A robot's arm hinges at the shoulder between two side pieces, and this is one of them. The arm is set by hand in steps from 0 to 45 degrees and locked elsewhere. Datum: the arm's centre, hinge along y, neck toward -x.

The arm's flat flank is at y 30.5. From it a ring, 14 inside and 24 outside, and a 5 mm peg at radius 20 both reach y 34. The peg moves from 22.5 degrees on one side of the -x line to 22.5 on the other, and must stop 1 degree past each end. An M4 thread lies on the axis. A rubber washer, 48 x 57 x 1.5, goes between arm and side piece to take out play.

The neck's flank is at y 31 and starts at x -56. The neck's section is an oval round the x axis, with half axes of 38 in y and 34 in z, cut flat at the flanks; this piece follows that oval on its outside. It has screw holes for 2.9 mm at x -50 and -41.5, z 0, and 7.4 mm holes, 4.5 deep, at x -45, z ±11.

Peak load is 180 N across the hinge. The same piece must fit both flanks. Twenty a year.

This piece is half of a hinge, so its inside face matters most. Tough resin prints the fine grooves there directly, and twenty a year don't call for a mould.

A disc 62 mm across and 10 thick covers the hinge. A ring groove, 13.7 to 24.3 mm, turns on the arm's ring with 3 mm of overlap: 180 / (24 x 3) = 2.5 MPa, which resin bears easily. The M4 screw therefore only clamps; its head is sunk 4.5 mm.

The washer's groove is 0.85 mm deep. With the 0.5 mm gap to the arm that leaves 1.35 mm, so the rubber is squeezed by 0.15.

The peg runs in an arc groove whose ends are the stops. It is centred on the -x line, so the piece works turned over on the other flank.

Toward the neck, two screws hold it on, and two 7 mm pegs, with 0.2 mm of room a side, back them up against shear.

The model, in OpenSCAD:

```openscad
// Shoulder cheek.

$fn = 192;
eps = 0.01;

SPREAD_RANGE = 45;
PLAY = 0.3;
LEAD_IN = 0.5;
CLEAR_2_9 = 3.2;
CLEAR_4 = 4.5;
HEAD_ROOM_4 = 7.6;
SHOULDER_X = 78;
HUB_END = 22;
BARREL_W = 62;
CHEEK_R = 31;
CHEEK_T = 10;
CHEEK_RINGS = [12, 19];
CHEEK_ARM = 17;
CHEEK_SCREWS = [-50, -41.5];
CHEEK_PEGS = [-45, 11];
CHEEK_PEG_D = 7;
NECK_OVAL = [38, 34];
// the ring that a cheek turns on, and the peg that stops it just past 0 and 45 degrees
SPIGOT = [14, 24, 3];
STOP_R = 20;
STOP_PEG = 5;
SPREAD_STOPS = [-1, SPREAD_RANGE + 1];
FRICTION_D = [48, 57];
FRICTION_ROOM = 0.85;
FLANK_GAP = 0.5;

NECK_BACK = HUB_END - SHOULDER_X;
FLANK = BARREL_W / 2;
face = FLANK + CHEEK_T;

function polar(r, angle) = r * [cos(angle), sin(angle)];

function arc(centre, r, start, end, n = 32) =
    [for (i = [0:n]) centre + polar(r, start + (end - start) * i / n)];

module ring(d_in, d_out) {
    difference() {
        circle(d = d_out);
        circle(d = d_in);
    }
}

module oblong(u0, u1, v0, v1, r) {
    offset(r = r) offset(delta = -r)
        translate([u0, v0]) square([u1 - u0, v1 - v0]);
}

module arc_slot(r, width, start, end, n = 32) {
    step = (end - start) / n;
    polygon([
        for (i = [1:n - 1]) polar(r + width / 2, start + i * step),
        each arc(polar(r, end), width / 2, end, end + 180),
        for (i = [1:n - 1]) polar(r - width / 2, end - i * step),
        each arc(polar(r, start), width / 2, start + 180, start + 360)
    ]);
}

// Extrudes an x z sketch from y = a to y = b.
module pad_y(a, b) {
    translate([0, b, 0]) rotate([90, 0, 0]) linear_extrude(b - a) children();
}

// Revolves a profile of (radius, y) about the y axis.
module turned_y() {
    rotate([-90, 0, 0]) rotate_extrude() children();
}

module neck() {
    translate([NECK_BACK, 0, 0]) rotate([90, 0, 90])
        linear_extrude(-10 - NECK_BACK)
            intersection() {
                scale(NECK_OVAL) circle(r = 1);
                translate([FLANK, -CHEEK_ARM]) square([NECK_OVAL[0], 2 * CHEEK_ARM]);
            }
}

module plate() {
    r0 = CHEEK_RINGS[0];
    r1 = CHEEK_RINGS[1];
    edge = 3.5;
    turned_y() polygon([
        [0, FLANK],
        [CHEEK_R, FLANK],
        each arc([CHEEK_R - edge, face - edge], edge, 0, 90),
        [r1 + 0.5, face],
        [r1 - 0.5, face - 1.6],
        [r1 - 2, face - 1.6],
        [r1 - 2.5, face - 0.4],
        [r0 + 1, face - 0.4],
        [r0 + 0.5, face - 1.6],
        [r0 - 0.75, face - 1.6],
        [r0 - 1.25, face],
        [0, face]
    ]);
}

// A round peg with a lead-in at its tip.
module peg(d, root, tip) {
    turned_y() polygon([
        [0, tip],
        [d / 2 - LEAD_IN, tip],
        [d / 2, tip + LEAD_IN],
        [d / 2, root + eps],
        [0, root + eps]
    ]);
}

// The cheek on the +y flank; the other is the same, turned over.
module shoulder_cheek() {
    half = (SPREAD_STOPS[1] - SPREAD_STOPS[0]) / 2 - PLAY / STOP_R * 180 / PI;
    spigot_floor = FLANK + SPIGOT[2] + FLANK_GAP;

    difference() {
        union() {
            neck();
            plate();
        }

        // A counterbore, and its clearance hole
        pad_y(face - 4.5, face + eps) circle(d = HEAD_ROOM_4);
        pad_y(FLANK - eps, face - 4.5 + eps) circle(d = CLEAR_4);

        pad_y(FLANK - eps, spigot_floor) ring(SPIGOT[0] - PLAY, SPIGOT[1] + PLAY);
        pad_y(FLANK - eps, FLANK + FRICTION_ROOM) ring(FRICTION_D[0] - PLAY, FRICTION_D[1] + 1);
        pad_y(FLANK - eps, spigot_floor)
            arc_slot(STOP_R, STOP_PEG + 2 * PLAY, 180 - half, 180 + half);

        pad_y(FLANK + 4, face)
            oblong(CHEEK_SCREWS[0] - 3.5, CHEEK_SCREWS[1] + 3.5, -3.5, 3.5, 3.4);
        for (x = CHEEK_SCREWS)
            translate([x, 0, 0]) pad_y(FLANK - eps, face) circle(d = CLEAR_2_9);

        for (side = [-1, 1])
            translate([NECK_BACK - eps, FLANK + 4.4, side * 9.5 - 1])
                cube([-CHEEK_R - 1 - NECK_BACK + eps, face - FLANK - 4.4, 2]);
    }

    for (side = [-1, 1])
        translate([CHEEK_PEGS[0], 0, side * CHEEK_PEGS[1]])
            peg(CHEEK_PEG_D, FLANK, FLANK - 4);
}

shoulder_cheek();
```
